Two upright horns are what the operator of a push-assisted cart holds. This is one of them, without its grip. Datum: centre of its top end; z up along its axis, x outward from the cart's middle.

1. A rotary control plugs into the top with a spigot 27.8 mm across and 22 mm long. An M4 screw enters it from the -x side at z = -9.
2. A rubber grip with a 31.2 mm bore is pushed over the top 111 mm.
3. The foot stands on a steel arm whose upper face crosses the axis at z = -156.9 and rises outward at 27 degrees to the tube's cross-section.
4. The control's lead leaves on the -x side at z = -135, through a grommet for a 10 mm hole.
5. The grip's middle is pulled with 400 N along y.
6. Dry indoor use. 600 a year.

Spigot and grip leave one sensible stock size: tube 32 mm outside with 2 mm walls. Its 28 mm bore clears the spigot by 0.2 mm, and the grip stretches by 0.8 mm to hold.

The pull acts 55 mm below the top, so the lowest point of the foot sees at most 400 N x 110 mm = 44 N m. That is 33 MPa, and plain S235 is ample and welds well.

The foot is sawn at 27 degrees, so that it stands flat on the arm and can be welded all round. The cut leaves the inner side longer. The 10 mm lead hole lies on that side, with 25 mm of tube below it, and near the neutral axis of a backward pull. A 4.5 mm hole near the top passes the control's screw. Both holes are drilled from the same side in one jig.

The part in build123d (millimetres):

```python
"""Horn tube."""

from math import cos, radians, sin
from build123d import *

LEAD_HOLE = 10
YOKE_T = 8
YOKE_KNEE = 139
YOKE_RISE = 30
HORN_X, HORN_Z, HORN_LEAN = 179.5, 194, 3  # top of the horn tube
HORN_D = 32
HORN_WALL = 2
HORN_SCREW_Z, HORN_WIRE_Z = -9, -135
CLEAR = {2: 2.2, 3: 3.4, 4: 4.5, 5: 5.5, 6: 6.6, 8: 9, 10: 11, 12: 12.5}
DOWN = (Align.CENTER, Align.CENTER, Align.MAX)
ARM = Plane((YOKE_KNEE, 0, 0), x_dir=(cos(radians(YOKE_RISE)), 0, sin(radians(YOKE_RISE))), z_dir=(-sin(radians(YOKE_RISE)), 0, cos(radians(YOKE_RISE))))
HORN = Pos(HORN_X, 0, HORN_Z) * Rot(0, -HORN_LEAN, 0)
HORN_L = (HORN.position - ARM.origin - ARM.z_dir * YOKE_T).dot(ARM.z_dir) / cos(radians(YOKE_RISE - HORN_LEAN))

with BuildPart() as p:
    Cylinder(HORN_D / 2, HORN_L + HORN_D, align=DOWN)
    Hole(HORN_D / 2 - HORN_WALL)
    mitre = radians(YOKE_RISE - HORN_LEAN)
    split(bisect_by=Plane((0, 0, -HORN_L), z_dir=(-sin(mitre), 0, cos(mitre))), keep=Keep.TOP)
    with BuildSketch(Plane.YZ):
        with Locations((0, HORN_SCREW_Z)):
            Circle(CLEAR[4] / 2)
        with Locations((0, HORN_WIRE_Z)):
            Circle(LEAD_HOLE / 2)
    extrude(amount=-HORN_D, mode=Mode.SUBTRACT)

result = p.part
```
